A hand-turned worm tilts the table of a welding positioner. This part carries the worm's free end in a steel block. Positions are from the block's inner face, which looks toward the worm thread.

- Block: 28 mm bore, 24 mm long, chamfered 0.6 mm at both ends.
- Shaft: 19.91 mm ground steel journal, from 4 mm before the inner face to 26 mm beyond it. It ends in a larger shoulder on the thread side, which must not rub. Another bearing takes the thrust.
- A wheel rim passes 21 mm from the shaft's axis at the inner face, and 19.5 mm from it 3 mm nearer the thread.
- Load: 400 N radial, turned by hand.
- The two shaft supports may be out of line by 0.2°.
- Greased, with workshop dust about.
- 300 a year.

A slow, greased journal under 400 N suits a plain bush. I turn it from cored phosphor bronze bar, which runs well on ground steel.

The outside is 28.05 mm, a 0.05 mm press fit in the block. A 34 mm flange, 2.5 mm thick, stops it at the inner face. That leaves 1.5 mm to the shaft's shoulder and about 2.6 mm to the passing wheel rim.

The bore is 20 mm, and pressing in takes about half of its 0.09 mm play. A full-length bearing would then bind at its ends when the supports are out of line. So only a 12 mm land at the flange end carries the shaft, and the rest is opened to 21 mm. Over 12 mm, the remaining 0.045 mm allows 0.2°. Pressure on the land is 400 / (20 × 12) = 1.7 MPa, which is low for bronze. The body runs 26 mm past the flange and ends flush with the journal.

The part in build123d (millimetres):

```python
"""Worm bush."""

from build123d import *

PRESS = 0.05
THRUST_T = 2.5
BUSH_LAND, BUSH_RELIEF = 12, 1  # the bush bears on a short land, which takes 0.2 degrees of slant
WORM_JOURNAL = 20
WORM_BUSH_OD = 28
WORM_BUSH_FLANGE = 34
WORM_BUSH_LENGTH = 26


def half_section(*corners):
    """The half section of a round piece about z. Corners are (diameter, z), or (diameter, z, chamfer)."""
    spots, points = [Vector(c[0] / 2, c[1]) for c in corners], []
    for k, (corner, spot) in enumerate(zip(corners, spots)):
        if len(corner) == 3:
            points += [spot + (other - spot).normalized() * corner[2] for other in (spots[k - 1], spots[(k + 1) % len(spots)])]
        else:
            points.append(spot)
    with BuildSketch(Plane.XZ) as section:
        Polygon(*points, align=None)
    return section.sketch


bore = WORM_JOURNAL
outside = WORM_BUSH_OD
flange = WORM_BUSH_FLANGE
length = WORM_BUSH_LENGTH

land = BUSH_LAND + 0.6 - THRUST_T
with BuildPart() as bush:
    revolve(half_section((bore, -THRUST_T, 0.6), (flange, -THRUST_T, 0.3), (flange, 0), (outside + PRESS, 0), (outside + PRESS, length, 0.6),
                         (bore + BUSH_RELIEF, length, 0.5), (bore + BUSH_RELIEF, land + BUSH_RELIEF), (bore, land)), Axis.Z)

result = bush.part
```
